Each of a toy drone's four motors stands in a plastic pod and needs a cover that holds it in, yet comes off by hand when the motor wears out. Heights count from the pod's rim. The 7 mm can rises to 4.7 mm, with a 2.5 mm bearing nose 0.5 mm high and a 1 mm shaft on top. A 4.2 mm propeller hub turns above, its lower face at 6.3 mm. On two opposite sides the pod, 8.9 mm across, has a lug with an upright slot 2.6 mm wide, from 4.4 to 6.1 mm off the axis; the lugs end 4.2 mm below the rim. The propeller pulls upward with about 0.2 N in flight and shakes the joint; pulling it off for replacement may take about 50 N. We need 400,000 a year, from moulds without slides.

With 400,000 to fit and a motor that must come out again, snap hooks are better than screws or glue. PP stands the repeated bending, and the cap is injection moulded in one piece.

Two hooks, 2.2 mm wide and 0.95 mm thick, drop through the lugs' slots and catch 0.2 mm below them. The barb must spring in by about 0.44 mm over a length of 4.4 mm: 1.5 x 0.95 x 0.44 / 4.4² is 3% strain, which PP takes. Squeezing the hooks frees the cap. Pulling off a tight propeller by hand would put 50 N / (2 x 2.2 x 0.95 mm²) = 12 MPa of tension in their shanks. The lugs bear on the barbs from 0.53 to 0.98 mm outside the shanks' middle; at the mean of 0.75 mm this would add 25 N x 0.75 mm x 6 / (2.2 x 0.95² mm³) = 57 MPa of bending, 69 MPa in all. PP yields at about 30 MPa, and hooks wide enough for this pull wouldn't pass the pod's 2.6 mm slots.

So the pull is kept off the hooks. A cranked fork of hardened spring steel, to be packed with the drone, slides under the hub with a tine on each side of the shaft and prises the propeller off. Its heel stands on the cap's face 3 mm off the axis, over the can's end, and presses the cap down as hard as the motor pushes it up, so the hooks carry almost none of the 50 N. The tines are 1.4 mm wide and 0.6 mm thick and end beside the shaft: 25 N x 3 mm x 6 / (1.4 x 0.6² mm³) = 890 MPa, which such steel stands. The barbs' hold is to be tested. Without the fork, a tight propeller can still tear the hooks. Their barbs face outward, where the mould's cavity reaches them without a slide.

The barrel has a 7.2 mm bore with a small lead-in, and a 3 mm hole clears the bearing nose. Four low claws cross the top and end at 6 mm. They are cut away under the hub, which turns 0.7 mm above the cap's face, and along a way 4.2 mm wide for the fork, since only 0.3 mm is free between claws and hub.

The model, in CadQuery:

```python
"""Motor cap. Its origin lies on the pod's rim. Two hooks snap under the pod's lugs; squeezing them frees the motor."""

import math
import cadquery as cq

WALL = 0.9  # PP: the cap's top, over the can
DRAFT = 0.6
INSIDE_R = 0.3
POD_D = 8.9
CAP_GRIP = 4.7  # how far the cap comes down over the can
CAP_BORE = 7.2
EAR_OUT, EAR_H = 6, 2.2  # from the motor's axis, high
LUG_OUT, LUG_W, LUG_H = 6.9, 4.2, 4.2
HOOK_W, HOOK_T = 2.2, 0.9  # under each ear, through the lug; draft brings the thickness to 0.95
HOOK_BARB = (0.5, 1.3)  # deep, long
HOOK_PLAY = 0.2
CLAW_W, CLAW_RISE = 3.4, 0.4
HUB_D = 4.2
FORK_WAY = 4.2  # wide, through the claws: for the fork that prises the propeller off
MOTOR_NOSE_D = 2.5
BOTTOM = (True, True, False)


def lean(height, angle=DRAFT):
    """How far a drafted wall moves in over its height."""
    return height * math.tan(math.radians(angle))


def block(x0, x1, y0, y1, wide_at, narrow_at, r=0.0, angle=DRAFT):
    """A drafted upright block with corner radius r, at its full size at the height wide_at."""
    outline = cq.Sketch().rect(x1 - x0, y1 - y0)
    if r:
        outline = outline.vertices().fillet(r).reset()
    plane = cq.Plane(
        origin=((x0 + x1) / 2, (y0 + y1) / 2, wide_at),
        xDir=(1, 0, 0),
        normal=(0, 0, narrow_at - wide_at),
    )
    return cq.Workplane(plane).placeSketch(outline).extrude(abs(narrow_at - wide_at), taper=angle)


top, catch = CAP_GRIP + WALL, -LUG_H - HOOK_PLAY
deep, long = HOOK_BARB

bar = block(-POD_D / 2 - 0.2, POD_D / 2 + 0.2, -CLAW_W / 2, CLAW_W / 2, 0, top + CLAW_RISE, 0.9)
claws = (
    bar.rotate((0, 0, 0), (0, 0, 1), 45)
    .union(bar.rotate((0, 0, 0), (0, 0, 1), 135))
    .faces(">Z")
    .edges()
    .fillet(0.7)
)

inner, outer = EAR_OUT - HOOK_T - lean(LUG_H), EAR_OUT - lean(LUG_H)
hook = (
    cq.Workplane("YZ")
    .polyline(
        [
            (inner - lean(LUG_H), 0),
            (inner, catch - long),
            (EAR_OUT - 0.3, catch - long),
            (EAR_OUT + deep, catch - 0.2),
            (EAR_OUT + deep, catch),
            (EAR_OUT, catch),
            (outer, 0),
        ]
    )
    .close()
    .extrude(HOOK_W, both=True)
    .intersect(block(-HOOK_W / 2, HOOK_W / 2, 0, LUG_OUT, 0, catch - long))
)

ears = (
    block(-LUG_W / 2 + 0.3, LUG_W / 2 - 0.3, -outer, outer, 0, EAR_H, 0.6)
    .faces(">Z")
    .edges()
    .fillet(0.4)
)
bore = cq.Workplane("XY").circle(CAP_BORE / 2).extrude(CAP_GRIP).faces(">Z").edges().fillet(INSIDE_R)
lead_in = cq.Workplane(obj=cq.Solid.makeCone(CAP_BORE / 2 + 0.15, CAP_BORE / 2, 0.5))
nose = cq.Workplane("XY").circle(MOTOR_NOSE_D / 2 + 0.25).extrude(top + 1)
above = cq.Workplane("XY", origin=(0, 0, top))

cap = (
    cq.Workplane("XY")
    .circle(POD_D / 2)
    .extrude(top, taper=DRAFT)
    .faces(">Z")
    .edges()
    .fillet(0.6)
    .union(claws)
    .union(ears)
    .union(hook)
    .union(hook.rotate((0, 0, 0), (0, 0, 1), 180))
    .cut(bore)
    .cut(lead_in)
    .cut(nose)
    .cut(above.circle(HUB_D / 2 + 0.4).extrude(CLAW_RISE))  # room under the hub
    .cut(above.box(2 * POD_D, FORK_WAY, CLAW_RISE + 1, centered=BOTTOM))
)

result = cap
```
